Laboratory staff press six keys on the front of this instrument, often with wet gloves, and wipe it with 70% ethanol. Your part is the skin over keys and display surround. No liquid may get behind it.

It lies in a recess of 145 x 76 mm with 3 mm corners. From the recess's centre:
- Six switch stems, 3 mm across, stand 11.5 mm below it at 18.3 mm pitch, in 9 mm holes. At rest they reach 0.6 mm above the recess's floor, and they travel 0.3 mm. The switches take 2.6 N.
- The display window is centred 20 mm above it. The pane is 100.4 x 22.4 mm, flush with the floor, over an opening of 96 x 18 mm. Users must see 94 x 16 mm of the display.

Users should find each key by touch. We make 250 instruments a year with one skin each, and have little to spend on tooling.

One unbroken sheet over all six switches leaves no gap round a key for liquid to enter. I use polyester film, 0.254 mm thick: it bends under a finger and withstands ethanol. The keys are formed hot over a simple plate, then a router cuts window and outline.

Each key is a raised square, 15 mm across at half height and 0.5 mm high, with 45° sides. The film draws over such a low shape easily, and a finger feels its edge. Between keys 2.8 mm of flat film remains to stick down.

The stems reach 0.6 mm above the floor and the key's hollow is 0.5 mm high, so each stem lifts the film by 0.1 mm and the key has no play. Fully pressed, the stem is still 0.3 mm above the floor, so the film doesn't bottom first.

The 94 x 16 mm window opening overlaps the pane by 3.2 mm all round. Stuck down there, the foil seals the pane's edge and hides that of the opening behind. The outline has 0.3 mm of play in the recess.

The model, in CadQuery:

```python
"""Keypad foil."""

import cadquery as cq

FIELD = (145, 76)
FIELD_R = 3
FIELD_Z = 137.5
VIEW, VIEW_R, VIEW_Z = (94, 16), 1.5, 157.5
FOIL_T, FOIL_PLAY = 0.254, 0.3  # 10 mil film
KEY, KEY_H, KEY_R, KEY_Z, KEY_PITCH = 15, 0.5, 1, 126, 18.3
KEY_XS = [(k - 2.5) * KEY_PITCH for k in range(6)]


def key_domes(z):
    outline = cq.Sketch().rect(KEY + KEY_H, KEY + KEY_H).vertices().fillet(KEY_R + KEY_H)
    dome = cq.Workplane("XY").placeSketch(outline).extrude(KEY_H, taper=45).val()
    return (
        cq.Workplane("XY", origin=(0, KEY_Z - FIELD_Z, z))
        .pushPoints([(x, 0) for x in KEY_XS])
        .eachpoint(lambda loc: dome.moved(loc))
    )


def rounded_plate(width, height, radius):
    return (
        cq.Workplane("XY")
        .box(width, height, FOIL_T, centered=(True, True, False))
        .edges("|Z")
        .fillet(radius)
    )


view = rounded_plate(*VIEW, VIEW_R).translate((0, VIEW_Z - FIELD_Z, 0))

foil = (
    rounded_plate(FIELD[0] - 2 * FOIL_PLAY, FIELD[1] - 2 * FOIL_PLAY, FIELD_R)
    .cut(view)
    .union(key_domes(FOIL_T))
    .cut(key_domes(0))
)

result = foil
```
